A solenoid closes our transfer switch by turning a shaft, and this lever is what links the two. Measure from the shaft's axis, at the middle of the plunger.

The shaft is 9.9 mm in diameter and has a 4 mm cross hole, parallel to the plunger when at rest, for a spring pin 16 mm long. The plunger moves 7 mm on a line 17 mm behind the shaft. Its 5 mm pin stands 3.5 mm above the shaft's axis at rest and 3.5 mm below it when pulled in. That pin crosses a fork 4.5 mm wide. Two smaller solenoids stand beside the lever, from 9 mm on one side of the plunger's middle and 12 mm on the other.

At assembly the plunger and its pin are already in place; the lever comes next, and the shaft is pushed through it last.

With dry joints the plunger has to deliver an estimated 450 N, still to be tested: 450 x 17 mm = 7.65 N m. Plan for 10,000 a year, each good for 6,000 strokes.

Two widths are needed: a thin arm inside the plunger's fork and a long hub on the shaft. Pressing and sintering forms both at once along the shaft's axis, with the bore and slot, and 10,000 a year pays for the tool. Only the cross hole has to be drilled; the bore is sized.

- **Arm:** 4 mm thick, which leaves 0.25 mm on each side in the fork. It is set 11.6° up from square to the cross hole, so it swings equally above and below level and the plunger's pin slides little.
- **Slot:** 5.15 mm wide and open at the end. The lever can then be slid onto a pin that is already fitted, before the shaft goes in.
- **Hub:** 16 mm across and 12 mm long, so the spring pin ends flush. Its walls are 3 mm. The torque puts 7,650 / 13 = 590 N on each wall, or 49 MPa over 4 x 3 mm.

The surface is blackened.

The part in build123d (millimetres):

```python
"""Closing lever."""

from math import acos, atan, atan2, cos, degrees, dist, radians, sin
from build123d import *

PIN = 5
MANUAL = (-45, 49.5)
JOURNAL = 10
COIL_Y = -28
CLOSE_STROKE = 7
CROSS_PIN = 4
LEVER_HUB = (16, 12)


def polar(centre, radius, angle):
    return centre[0] + radius * cos(radians(angle)), centre[1] + radius * sin(radians(angle))


def heading(a, b):
    return degrees(atan2(b[1] - a[1], b[0] - a[0]))


ORIGIN = (0, 0)
LEVER_SWING = 2 * degrees(atan(CLOSE_STROKE / 2 / (COIL_Y - MANUAL[0])))


def discs(diameter, *centres):
    with BuildSketch() as s, Locations(*(centres or [ORIGIN])):
        Circle(diameter / 2)
    return s.sketch


def slots(width, *ends):
    with BuildSketch() as s:
        for a, b in ends:
            with Locations(((a[0] + b[0]) / 2, (a[1] + b[1]) / 2)):
                SlotCenterToCenter(dist(a, b), width, rotation=heading(a, b))
    return s.sketch


def lever(a, across_a, b, across_b):
    """Two round ends and their tangents."""
    way, spread = heading(a, b), degrees(acos((across_a - across_b) / 2 / dist(a, b)))
    with BuildSketch() as s:
        with BuildLine():
            heel = ThreePointArc(*(polar(a, across_a / 2, way + t) for t in (spread, 180, -spread)))
            toe = ThreePointArc(*(polar(b, across_b / 2, way + t) for t in (-spread, 0, spread)))
            Line(heel @ 1, toe @ 0)
            Line(toe @ 1, heel @ 0)
        make_face()
    return s.sketch


def prism(plane, sketch, start, end, taper, mode, blend=0):
    """Extrudes a sketch between two levels; with a taper it narrows from the start, and a blend rounds the edges of its end."""
    base, way = plane.offset(start), plane.z_dir * (1 if end > start else -1)
    solids = []
    for face in sketch.faces():
        solid = extrude(face.moved(base.location), abs(end - start), dir=way, mode=Mode.PRIVATE).solid()
        if taper:
            walls = [f for f in solid.faces() if abs(f.normal_at().dot(way)) < 0.5]
            solid = solid.draft(walls, Plane(base.origin, z_dir=way), taper)
        if blend:
            solid = solid.fillet(blend, solid.faces().sort_by(Axis(base.origin, way))[-1].edges())
        solids.append(solid)
    add(solids, mode=mode)


ADD = Mode.ADD
CUT = Mode.SUBTRACT


def extrude_x(sketch, x0, x1, mode=ADD, taper=0, blend=0):
    """The sketch is in (y, w)."""
    prism(Plane.YZ, sketch, x0, x1, taper, mode, blend)


def extrude_z(sketch, w0, w1, mode=ADD, taper=0, blend=0):
    """The sketch is in (x, y)."""
    prism(Plane.XY, sketch, w0, w1, taper, mode, blend)


tilt, arm, (hub, long) = LEVER_SWING / 2, COIL_Y - MANUAL[0], LEVER_HUB
with BuildPart() as p:
    extrude_x(discs(hub), -long / 2, long / 2)
    extrude_x(lever(ORIGIN, 15, polar(ORIGIN, arm, tilt), 13), -2, 2)
    extrude_x(slots(PIN + 0.15, (polar(ORIGIN, arm - 1, tilt), polar(ORIGIN, arm + 10, tilt))), -2, 2, CUT)
    extrude_x(discs(JOURNAL), -long, long, CUT)
    extrude_z(discs(CROSS_PIN), -hub, hub, CUT)

result = p.part
```
